- Covers gears and sensors on top of a moving film carriage, so that no finger reaches them.
- Datum: large gear's axis, and the upper face of the 8 mm plate below.
- Plate corners (x, y): (−176.5, −82.5), (109.5, −82.5), (109.5, 251.5), (66.5, 251.5), (−176.5, 153.3). The hood must overlap its edge.
- Four standoffs with M6 threads, 100 mm high, at (−115, −68), (85, −25), (−140, 130), (25, 212).
- Inside: a gear 155 mm across, and a sensor whose lead bends at z = 87.
- An M18 photocell looks out square through the slanting side at (−86, 192.5), z = 67.
- A mast passes in front: keep behind x = −185.
- Light, as it overhangs the vehicle's axle.
- 400 a year.

For a light cover with flat sides, 1.5 mm aluminium 5052 is laser-cut and folded into an open box, with five walls bent down from one top.

The walls follow the plate with 1 mm of gap and reach 5 mm below its upper face, so there is no slot to reach through. The top rests on the standoffs, 100 mm up, which clears the sensor's lead. Four 6.6 mm holes take its screws.

The short fifth wall matters for folding. Without it the slanting side would meet the rear wall at 68°, too tight for the brake's punch. With it, no corner is sharper than a right angle.

The walls stop short of each other at the corners, which leaves narrow slits, so bends do not tear and nothing is welded. The slanting wall has an 18.5 mm hole for the photocell.

The part in build123d (millimetres):

```python
"""Gear hood. The brief's datum lies at (485, 60, 1478) here; the axes run the same way."""

import math
from build123d import *

X, Y, Z = Vector(1, 0, 0), Vector(0, 1, 0), Vector(0, 0, 1)
SIDES = (-1, 1)  # right and left of a line, seen along it


def at(point, axis=Z, across=None):
    """A place whose z points along the axis."""
    return Plane(Vector(point), x_dir=across, z_dir=axis).location


CHEEK_T = 8
LUG_X = 298
UPRIGHT_X = LUG_X + CHEEK_T
HOOD_REAR, HOOD_Y, HOOD_LOW, HOOD_TOP, HOOD_T = 597, (-25, 215, 314), 1473, 1579.5, 1.5
HOOD_SLANT = 22
HOOD_POSTS = [(370, -8), (570, 35), (345, 190), (510, 272)]
HOOD_RISE = math.tan(math.radians(HOOD_SLANT))
SLANT = Pos(UPRIGHT_X, HOOD_Y[1]) * Rot(0, 0, HOOD_SLANT)  # its x runs along the slanting side, its y outward
PHOTOCELL = SLANT * at((100, 0, 1545), Y, X)


def rounded(corners):
    """A face through corners (x, y) or (x, y, radius)."""
    with BuildSketch(mode=Mode.PRIVATE) as face:
        with BuildLine():
            Polyline([c[:2] for c in corners], close=True)
        make_face()
        for x, y, radius in (c for c in corners if len(c) > 2):
            fillet(face.vertices().sort_by_distance((x, y, 0))[0], radius)
    return face.sketch if face.face().normal_at().Z > 0 else rounded(corners[::-1])


def folded(middle, thickness):
    """The section of a bent sheet along its middle line; each inside radius is one thickness."""
    points = [Vector(p) for p in middle]
    ways = [(b - a).normalized() for a, b in zip(points, points[1:])]
    sides = []
    for side in SIDES:
        row = []
        for p, a, b in zip(points, [ways[0], *ways], [*ways, ways[-1]]):
            q = p + Z.cross(a + b) * (side * thickness / 2 / (1 + a.dot(b)))
            turn = a.cross(b).Z * side
            row.append((q.X, q.Y) if abs(turn) < 1e-9 else (q.X, q.Y, thickness if turn > 0 else 2 * thickness))
        sides.append(row)
    return rounded(sides[0] + sides[1][::-1])


def hood_corners(inset):
    """The hood's plan, anticlockwise from its front left corner. Its sharp corner is cut off, which gives the brake's punch room."""
    front, rear, left, right = UPRIGHT_X + inset, HOOD_REAR - inset, HOOD_Y[0] + inset, HOOD_Y[2] - inset
    start = HOOD_Y[1] + inset * (HOOD_RISE - math.hypot(1, HOOD_RISE))
    return [(front, left), (rear, left), (rear, right), (front + (right - start) / HOOD_RISE, right), (front, start)]


corners, top, wall, relief = [Vector(p) for p in hood_corners(2 * HOOD_T)], HOOD_TOP - HOOD_T / 2, 1.5 * HOOD_T, 0.5
with BuildPart() as hood:
    with BuildSketch(Plane.XY.offset(HOOD_TOP)):
        add(rounded(hood_corners(2 * HOOD_T + relief)))
    extrude(amount=-HOOD_T)
    for a, b in zip(corners, corners[1:] + corners[:1]):
        run = (b - a).normalized()
        with BuildSketch(Plane(b - run * 2 * relief, x_dir=run.cross(Z), z_dir=-run)):
            add(folded([(-2 * relief, top), (wall, top), (wall, HOOD_LOW)], HOOD_T))
        extrude(amount=(b - a).length - 4 * relief)
    with Locations([(*p, HOOD_TOP) for p in HOOD_POSTS]):
        Hole(3.3, 2 * HOOD_T)
    with Locations(PHOTOCELL):
        Hole(9.25, 2 * HOOD_T)

result = hood.part
```
